- Second leg of a high-vacuum elbow, between a valve's inlet neck and a flange. 40 needed yearly.
- Datum: the point where the two legs' axes cross, both level. The neck, 104 x 2 stainless tube, arrives there at 60 degrees to this leg and is welded to it.
- The far end enters a weld socket of 104.2 bore, with its floor at 157.7. The flange's back is at 147.7.
- Sixteen M8 x 50 bolts, with washers of 1.6 and heads of 5.3, are put in from the duct's side on a circle of 130.
- A vacuum gauge stands on top, on a 28 stub, anywhere that leaves the bolts free.
- At least 200 l/s for the whole duct, so the bore can't narrow.
- Atmosphere outside, 120 °C when baked, and up to 40 N m of twist or bending from the pipework.

To keep the bore whole I carry on with the neck's own tube, 104 x 2 in 304. A bent elbow in this size would need tooling and a longer run; one mitre turns the 60 degrees on the spot. Each leg is sawn 30 degrees off square, so the two cut ends are the same ellipse and meet edge to edge. The other end is square and goes into the flange's socket.

The gauge's hole, 28.1 across, is on top at 70.7 from the corner. That leaves 63 between stub and flange. A bolt with head and washer is 57 long, so it comes straight out before it meets the stub.

40 N m on the tube's section modulus of 16,000 mm³ is only 2.5 MPa. The wall is there for the weld and the atmosphere.

CAD program (CadQuery, mm):

```python
"""Short duct. Runs along x from the corner of the mitred elbow."""

import math

import cadquery as cq

KF25 = (40, 26.2, 28, 24)
WEB = 3.9
CF_SOCKET = 10
PUMP_X = 948
PUMP_Y = 360
PIPE_R = 52
PIPE_WALL = 2
WELD_PLAY = 0.1
MANIFOLD_X = 1275
PORT_X = 1411.5
PIRANI_X = 1088
BRANCH_Y, NECK_ANGLE, CF_FACE = 480, 60, 90  # the neck's angle is that between the two legs' axes
NECK_L = (BRANCH_Y - PUMP_Y) / math.sin(math.radians(NECK_ANGLE))
ELBOW_X = PUMP_X + NECK_L * math.cos(math.radians(NECK_ANGLE))
PORT_HOLE = KF25[2] + WELD_PLAY
LEG = 50
STUB_FACE = PORT_X - LEG - WEB - MANIFOLD_X

# waste beyond the mitre plane, which halves the angle of the elbow
mitre_y = 2 * PIPE_R
mitre_x = mitre_y * math.tan(math.radians(NECK_ANGLE / 2))
waste = (
    cq.Workplane("XY")
    .polyline([(-mitre_x, mitre_y), (-mitre_x, -mitre_y), (mitre_x, -mitre_y)])
    .close()
    .extrude(2 * PIPE_R, both=True)
)

port = (
    cq.Workplane("XY", origin=(PIRANI_X - ELBOW_X, 0, 0))
    .circle(PORT_HOLE / 2)
    .extrude(STUB_FACE)
)

duct = (
    cq.Workplane("YZ", origin=(-PIPE_R, 0, 0))
    .circle(PIPE_R)
    .circle(PIPE_R - PIPE_WALL)
    .extrude(PIPE_R + MANIFOLD_X - CF_FACE - CF_SOCKET - ELBOW_X)
    .cut(waste)
    .cut(port)
)

result = duct
```
